- Carries 18 frets in equal temperament for a 315 mm string; glued on a neck.
- Datum: the string nut's face, which the board butts against. Distances run toward the body.
- Neck face: flat, 31.5 mm wide at the datum, 40 mm at 212 mm.
- Body: a metal hoop of 81 mm radius, centred 288 mm away, which moves up and down past the board's end.
- Strings: 4.9 mm above the neck's face at the datum, rising 1.84 mm per 100 mm. They must clear the first fret by 0.3 mm or more.
- Fret wire: crown 0.8 mm high; tang 0.5 mm thick and 1.3 mm deep, with barbs 0.8 mm across.
- Pins in the neck: 2 mm, standing 1.8 mm proud, at 26.0 and 178.6 mm.
- Marker dots, 4 x 1.5 mm, midway before frets 5, 7 and 10.
- Worn by strings and fingertips; 800 a year.

Wear from strings and fingers asks for a hard, oily wood that needs no lacquer: rosewood, left bare so that it glues, and oiled afterwards.

String height sets the thickness. At the first fret, 17.7 mm out, a string lies 5.2 mm above the neck. A 4 mm board and a 0.8 mm crown leave 0.4 mm.

The slots are sawn first, all from one zero, so errors do not add up from fret to fret. They are 0.6 mm wide, for the barbs to bite, and 1.5 mm deep, 0.2 more than the tang. The outline is routed afterwards, tapered with the neck. The body end is hollowed to 81.5 mm radius, 0.5 mm clear of the hoop.

The pin holes underneath reach 2.6 mm with the drill's point, while only 2.5 mm of wood lies under a slot. That works because both pins fall midway between frets. The dots sit in 4.1 mm blind holes, 1.5 mm deep.

CAD program (OpenSCAD, mm):

```openscad
// Fingerboard. The string nut's face is at y = 212, and y falls toward the body; z = 0 is the glued underside.

$fn = 96;

RIM_R = 76;
HOOP_R = 81;
NUT_Y = 212;
NUT_W = 31.5;
JOINT_W = 40;
RELIEF_R = HOOP_R + 0.5;
SCALE = 315;
FRETS = 18;
BOARD_T = 4;
SLOT_W = 0.6;
SLOT_DEPTH = 1.5;
PIN_HOLE = 2.05;
PIN_SEAT = 2;
PIN_FRETS = [2, 15];
DOT_SEAT = 4.1;
DOT_T = 1.5;
DOT_FRETS = [5, 7, 10];
eps = 0.01;

function fret_y(n) = NUT_Y - SCALE * (1 - pow(2, -n / 12));

function dot_y(n) = (fret_y(n - 1) + fret_y(n)) / 2;

// A blind hole up from z = 0, with the drill's point.
module drilled(d, depth) {
    rotate_extrude()
        polygon([[0, -eps], [d / 2, -eps], [d / 2, depth], [0, depth + 0.3 * d]]);
}

module relief() {
    translate([0, -RIM_R])
        circle(r = RELIEF_R, $fn = 720);
}

module board() {
    linear_extrude(BOARD_T)
        difference() {
            polygon([
                [-JOINT_W / 2, 0], [JOINT_W / 2, 0],
                [NUT_W / 2, NUT_Y], [-NUT_W / 2, NUT_Y]
            ]);
            relief();
        }
}

difference() {
    board();

    for (n = [1 : FRETS])
        translate([-JOINT_W, fret_y(n) - SLOT_W / 2, BOARD_T - SLOT_DEPTH])
            cube([2 * JOINT_W, SLOT_W, SLOT_DEPTH + eps]);

    for (n = DOT_FRETS)
        translate([0, dot_y(n), BOARD_T - DOT_T])
            cylinder(d = DOT_SEAT, h = DOT_T + eps);

    for (n = PIN_FRETS)
        translate([0, dot_y(n), 0])
            drilled(PIN_HOLE, PIN_SEAT);
}
```
